One base carries lamp and circuit board of an optical encoder. Two go into each pair of motors, 40,000 a year. Datum: shaft axis and the seat on the aluminium bracket, heights rearward.

- Bracket: 12 H8 bore; M2 threads on a 27 mm circle at 45° and 215°.
- Shaft: 7 mm at most, turning, up to 2.5 mm high; then a 10 mm hub.
- Glass disc: 26 mm across, 9 to 10 mm high, track at 11 mm radius.
- Lamp: 4.7 mm can, 5.4 mm tall, under the track at 270°. Its legs run outward, then up at 15.4 mm radius to the board.
- Board: 1.6 mm thick, its 0.9 mm sensor facing the disc at a gap of 0.8 mm. It has a 1.5 mm hole at x = 15.1, a matching slot at x = -15.1, and screw holes on a 32 mm circle at 135° and 315°.

The housing is 37 mm square inside, but only 17.6 mm from the axis at 45° and 225°. It runs hot.

Lamp, disc and sensor must keep their places in a hot housing, so I mould the base in one piece from PPS with 40% glass, which creeps and swells little.

A pilot of 11.94 mm centres it in the bracket, and an 8 mm hole clears the shaft by 0.5 mm. The plate is 2 mm thick and 34 mm across, with an ear at each board screw, in the housing's free corners.

The board's height is 10 + 0.8 + 0.9 = 11.7 mm. Two posts of 4.8 mm and two slimmer rests end there. Pegs of 1.45 mm on the rests locate the board: the hole fixes it, and the slot forgives the pitch. All four stand about 0.5 mm or more outside the disc.

The lamp sits in a tower that ends 1 mm under the disc, with a slot outward for its legs. Posts, rests and tower taper along the axis and nothing is undercut, so the mould needs no slides.

The part in build123d (millimetres):

```python
"""Encoder base. Its pilot centres it on the rear bracket, and two pegs set the board's sensor over the track."""

import math
from build123d import *

DRAFT = 1.2
TAPPING_PILOT = 1.85  # for a 2.2 screw in glass-filled plastic
ENCODER = 34
ENCODER_PILOT = 12
BASE = 2
BASE_SCREW_CIRCLE = 27
BASE_SCREW_ANGLES = (45, 215)
POST, POST_CIRCLE, POST_ANGLES, EAR, BOARD = 4.8, 32, (135, 315), 6, 1.6
REST = 3
PEG = 1.45
PEG_AT = 15.1
DISC_AT = 9
DISC_THICK = 1
TRACK = 11
SENSOR, OPTICAL_GAP = 0.9, 0.8  # the sensor lies behind the disc, so a warm housing widens the gap, by 0.1 at most
POST_HIGH = DISC_AT + DISC_THICK + OPTICAL_GAP + SENSOR
LAMP = 4.7
UP = (Align.CENTER, Align.CENTER, Align.MIN)
DOWN = (Align.CENTER, Align.CENTER, Align.MAX)


def polar(radius, angle):
    return radius * math.cos(math.radians(angle)), radius * math.sin(math.radians(angle))


def on_circle(diameter, angles):
    return [polar(diameter / 2, a) for a in angles]


def profile(*points, plane=Plane.XZ):
    """A closed outline; on the usual plane its points are (radius, z), to be revolved. A third figure rounds that corner."""
    with BuildSketch(plane) as sketch:
        with BuildLine():
            Polyline(*[p[:2] for p in points], close=True)
        make_face()
        for x, y, radius in (p for p in points if len(p) == 3):
            fillet(sketch.vertices().sort_by_distance((x, y))[0], radius)
    return sketch.sketch


def turned(*points):
    with BuildPart() as body:
        revolve(profile(*points), Axis.Z)
    return body.part


def drafted(sketch, high, degrees=DRAFT):
    with BuildPart() as body:
        extrude(sketch, high, taper=degrees)
    return body.part


def encoder_plan():
    """The outline of base and board: round, with an ear at each post."""
    with BuildSketch() as plan:
        Circle(ENCODER / 2)
        with Locations(*on_circle(POST_CIRCLE, POST_ANGLES)):
            Circle(EAR / 2)
        fillet([v for v in plan.vertices() if abs(math.hypot(v.X, v.Y) - ENCODER / 2) < 0.01 and abs(v.Y) > 1], 1)
    return plan.sketch


tower, pilot, posts = DISC_AT - 1 - BASE, (ENCODER_PILOT - 0.06) / 2, on_circle(POST_CIRCLE, POST_ANGLES)
with BuildPart() as base:
    add(drafted(encoder_plan(), BASE))
    add(turned((0, -1.4), (pilot - 0.3, -1.4), (pilot, -1.1), (pilot, 0), (0, 0)))
    add(turned((0, -1.4), (4, -1.4), (4.1, BASE), (0, BASE)), mode=Mode.SUBTRACT)
    with Locations(*[(x, y, POST_HIGH) for x, y in posts]):
        Cone(POST / 2 + 0.15, POST / 2, POST_HIGH - BASE, align=DOWN)
        Cone(TAPPING_PILOT / 2 - 0.03, TAPPING_PILOT / 2 + 0.03, 6, align=DOWN, mode=Mode.SUBTRACT)
    with Locations((PEG_AT, 0, POST_HIGH), (-PEG_AT, 0, POST_HIGH)):
        Cone(REST / 2 + 0.15, REST / 2, POST_HIGH - BASE, align=DOWN)
        add(turned((0, 0), (PEG / 2, 0), (PEG / 2, BOARD - 0.3), (PEG / 2 - 0.3, BOARD), (0, BOARD)))
    with Locations((0, -TRACK, BASE)):
        Cone(LAMP / 2 + 1.5, LAMP / 2 + 1.4, tower, align=UP)
        Cone(LAMP / 2 + 0.03, LAMP / 2 + 0.1, tower, align=UP, mode=Mode.SUBTRACT)
    extrude(profile((-1.7, BASE), (1.7, BASE), (1.8, DISC_AT), (-1.8, DISC_AT), plane=Plane.XZ.offset(TRACK)), 5, dir=(0, -1, 0), mode=Mode.SUBTRACT)
    with Locations(*on_circle(BASE_SCREW_CIRCLE, BASE_SCREW_ANGLES)):
        Hole(2.4 / 2)

result = base.part
```
